- Spaces a battery's circuit board off two cells and supports it along its length.
- Datum: x from the board's lead end, y rearward from the cells' axis.
- Board: 132 mm long. Fourteen wires are soldered through it, centred within x = 4.8 to 16.6 mm at y = -3.4 and -5.2 mm; their ends stand 0.8 mm below it.
- A live tap, 2.5 mm wide, passes the front edge at x = 67.35 mm, as far back as y = -5.8 mm.
- Case ribs reach y = -6.4 mm in front; a wall stands at y = 4.5 mm behind.
- Below lies thin insulating paper on the cells' crowns.
- Load: 50 N from a thumb, down through the board.
- Must be V-0. 300,000 a year.

The sheet has to be thicker than the 0.8 mm wire ends and stiff enough to pass on 50 N. Polycarbonate V0, 1.5 mm thick, leaves 0.7 mm below the tails. Foam would yield under the thumb and let them down.

It runs the board's full 132 mm and from y = -6.2 to 4 mm, which keeps 0.2 mm from the ribs and 0.5 mm from the wall. A notch 15 mm long, cut back to y = -2.2 mm, clears all the wire ends. A second, 4 mm wide, clears the tap by 1.2 mm at its back.

The outline is flat, with 0.6 mm corners and no small holes, so a steel-rule die can cut it from adhesive-backed sheet. The adhesive fixes it under the board before the board is lowered onto the cells.

The model, in FreeCAD:

```python
"""Board insulator. Stuck under the board, which it carries; the wires' ends lie within its thickness.

Here x runs from the case's lead end, so the board's lead end is at x = 6.3; z = 0 is the sheet's underside.
"""

import FreeCAD as App
import Part
from FreeCAD import Vector

CELL_L = 65
CELL_START = 5.8
CELL_GAP = 3
CELL_X = (CELL_START, CELL_START + CELL_L + CELL_GAP)
STRIP_T = 0.3
STRIP_W = 12
STRIP_Y = -2.3
TAP_W = 2.5
TAP_Y = STRIP_Y - (STRIP_W - TAP_W) / 2
BOARD_W = 17.6
INSULATOR_Y, INSULATOR_T, INSULATOR_NOTCH = (-6.2, 4), 1.5, 4
BOARD_X = (CELL_X[0] + 0.5, CELL_X[1] + CELL_L - 0.5)
TAP_NOTCH = (CELL_X[1] - STRIP_T / 2, TAP_Y + TAP_W / 2 + 0.7, 1.6)  # x, y of its end, width
PAD_X = 17
PAD_Y = (-3.4, -5.2)
TAP_CUT = (TAP_NOTCH[0], TAP_NOTCH[1] + 0.5, INSULATOR_NOTCH)
TAIL_CUT = (PAD_X, PAD_Y[0] + 1.2, 15)  # for the wires' ends, which are clipped to 0.8 at most
LABEL_R = 0.6


def under_board(thickness, *cuts):
    sheet = Part.makeBox(
        BOARD_X[1] - BOARD_X[0],
        INSULATOR_Y[1] - INSULATOR_Y[0],
        thickness,
        Vector(BOARD_X[0], INSULATOR_Y[0], 0),
    )
    for x, y, width in cuts:
        notch = Part.makeBox(width, BOARD_W, thickness, Vector(x - width / 2, y - BOARD_W, 0))
        sheet = sheet.cut(notch)
    upright = [e for e in sheet.Edges if abs(e.tangentAt(e.FirstParameter).z) > 0.99]
    return sheet.makeFillet(LABEL_R, upright)


result = under_board(INSULATOR_T, TAIL_CUT, TAP_CUT)
Part.show(result)
```
